- Job: the first thing that touches furniture when a floor robot runs into it. It must not mark paint, and it softens the knock.
- Sits on the bumper's outer wall. Heights are from the floor, x rearward from the robot's axis. The wall has a radius of 164.8 mm at height 35 and leans inward by 0.6° going up.
- The wall runs round the nose and ends at x −3.5 on both sides.
- Free height on the wall: from its lower edge at 18 up to a sensor window at 40.8.
- Knock: 3.5 kg at 0.3 m/s, 0.16 J, anywhere along the front, many times a day.
- Indoors: dust, damp floors, sunlight.
- 50,000 a year.

Rubber is soft enough not to dent or scratch furniture, and EPDM stands sunlight and damp. Softness alone doesn't keep paint clean, though: common black EPDM is filled with carbon black and can leave dark scuffs. The band must be ordered in a non-marking, non-staining grade. The band is moulded to the wall's curve, so it lies on the wall without springing back and the glue isn't loaded all the time.

It stands 2 mm proud and is 8.5 high, centred at height 35. Its top edge is then at 39.25, about 1.6 below the window. The back is a plain cone that follows the wall's lean, for an even film of glue.

Both long edges are bevelled, so that a chair leg is less likely to catch them and peel them up. The ends are round for the same reason, and stop at x −18.8, about 15 short of the wall's ends.

The model, in build123d:

```python
"""Bumper band."""

from math import atan2, degrees, hypot, radians, tan
from build123d import *

FINE = 0.6
R = 165
SKIRT = 18
BAND_Z, BAND_H, BAND_T, BAND_END = 35, 8.5, 2, -19


def lean(height, draft=FINE):
    return height * tan(radians(draft))


skin_r = lambda z: R - lean(z - SKIRT)
RING = Plane.XZ  # sections that are revolved about Z


def link(a, b, width):
    """A bar with round ends about a and b."""
    with BuildSketch() as s:
        with Locations(((a[0] + b[0]) / 2, (a[1] + b[1]) / 2)):
            SlotCenterToCenter(hypot(b[0] - a[0], b[1] - a[1]), width, rotation=degrees(atan2(b[1] - a[1], b[0] - a[0])))
    return s.sketch


def outline(*points, corner=0):
    """A polygon. A third number is the radius of that corner alone."""
    with BuildSketch() as s:
        with BuildLine():
            Polyline(*(at[:2] for at in points), close=True)
        make_face()
        if corner:
            fillet(s.vertices(), corner)
        for x, y, radius in (at for at in points if len(at) == 3):
            fillet(s.vertices().sort_by_distance((x, y))[0], radius)
    return s.sketch


def prism(sketch, z0, z1, draft=0, on=Plane.XY):
    """The sketch at z0, drawn out to z1; with draft it narrows on the way."""
    with BuildPart() as p:
        solids = [extrude(f if f.normal_at().Z > 0 else -f, abs(z1 - z0), dir=(0, 0, 1), taper=draft, mode=Mode.PRIVATE) for f in sketch.faces()]
    return [on.location * Pos(0, 0, z0) * (s if z1 > z0 else s.mirror(Plane.XY)) for part in solids for s in part.solids()]


def turned(*profile):
    """A solid of revolution about Z from (radius, z) corners."""
    with BuildPart() as p:
        revolve(RING * outline(*profile), Axis.Z)
    return p.part


ACROSS = Plane.XZ  # sketches in (x, z), drawn out toward -y

with BuildPart() as p:
    low, high, r = BAND_Z - BAND_H / 2, BAND_Z + BAND_H / 2, skin_r(BAND_Z)
    add(turned((skin_r(low), low), (r + BAND_T - 0.6, low + 0.3), (r + BAND_T, low + 1.5), (r + BAND_T, high - 1.5), (r + BAND_T - 0.6, high - 0.3), (skin_r(high), high)))
    add(prism(link((-250, BAND_Z), (BAND_END - BAND_H / 2, BAND_Z), BAND_H + 0.4), -250, 250, on=ACROSS), mode=Mode.INTERSECT)

result = p.part
```
